Inside a small servo, a potentiometer must follow the output gear one to one with no free play, and this plug joins the two. It sits in a bore of the brass gear, 4.7 mm across and 2.3 mm deep from the gear's inner face, with one keyway 1.2 mm wide and 2 mm deep that reaches a 3 mm radius; the potentiometer's 3 mm shaft, with two flats 2 mm apart that lie parallel to the keyway's centreline, enters from the open side and ends 1.85 mm in. It turns 95° each way against only the wiper's drag, must go in one way round, stays in place when the shaft is drawn out, and is needed 60,000 times a year.

Play here would become an angle error, yet the shaft must still push in. Acetal gives enough to do both, and injection moulding forms the slot and key in one shot.

The body is 4.8 mm across, 0.1 mm over the bore, so it stays in the gear. It is 2 mm high with a 0.3 mm chamfer on the end that enters first. One key, 1.2 mm wide and reaching 2.9 mm from the axis, allows a single position.

The slot is 3.1 x 2.1 mm and clears the shaft. Four small ribs stand into it and leave 1.9 mm for the 2 mm flats, so they crush slightly and take up the play. The mouth's chamfer ends 0.3 mm in; the ribs rise out of the slot's walls at 0.45 mm and are full at 0.6 mm, so the shaft is guided before it meets them.

The gate is on a flat cut 1.8 mm from the axis. A stub of up to 0.5 mm there still clears the bore.

CAD program (CadQuery, mm):

```python
"""Coupling. A keyed plug that enters the output gear one way only; four crush ribs in its slot take the potentiometer's flats without play."""

import cadquery as cq

LEAD_IN = 0.3
MOULD_PLAY = 0.1
COUPLING_D = 4.7
COUPLING_H = 2
COUPLING_FIT = 0.1
KEY_W, KEY_R = 1.2, 3  # width of the one key, and reach of the gear's keyway from the axis; the key stops MOULD_PLAY short of it
GATE_FLAT_Y = 1.8  # the coupling is gated on this flat, so that a vestige of up to 0.5 stays clear of the gear's bore
CRUSH_R, CRUSH_PITCH = 0.3, 1.2  # ribs that grip the potentiometer's flats
POT_SHAFT_D = 3
POT_FLATS = 2
ON_BASE = (True, True, False)

rib = (
    cq.Workplane("XZ")
    .polyline([(0, LEAD_IN), (CRUSH_R / 3, LEAD_IN), (CRUSH_R, 2 * LEAD_IN), (CRUSH_R, COUPLING_H), (0, COUPLING_H)])
    .close()
    .revolve(360, (0, 0, 0), (0, 1, 0))
)
ribs = (
    cq.Workplane("XY")
    .rarray(CRUSH_PITCH, POT_FLATS - COUPLING_FIT + 2 * CRUSH_R, 2, 2)
    .eachpoint(lambda loc: rib.val().moved(loc))
)

key = cq.Workplane("XY").box(KEY_R - MOULD_PLAY, KEY_W, COUPLING_H, centered=(False, True, False))
slot = (
    cq.Workplane("XY")
    .circle((POT_SHAFT_D + MOULD_PLAY) / 2)
    .extrude(COUPLING_H)
    .intersect(cq.Workplane("XY").box(2 * POT_SHAFT_D, POT_FLATS + MOULD_PLAY, COUPLING_H, centered=ON_BASE))
)
# The gate's flat
gate = (
    cq.Workplane("XY")
    .box(COUPLING_D, COUPLING_D, COUPLING_H, centered=ON_BASE)
    .translate((0, GATE_FLAT_Y + COUPLING_D / 2, 0))
)

coupling = (
    cq.Workplane("XY")
    .circle((COUPLING_D + COUPLING_FIT) / 2)
    .extrude(COUPLING_H)
    .faces(">Z")
    .edges()
    .chamfer(LEAD_IN)
    .union(key)
    .edges("|Y and >Z")
    .chamfer(LEAD_IN)
    .cut(slot)
)
slot_mouth = coupling.faces("<Z").val().innerWires()[0].Edges()
coupling = coupling.newObject(slot_mouth).chamfer(LEAD_IN).union(ribs).cut(gate)

result = coupling
```
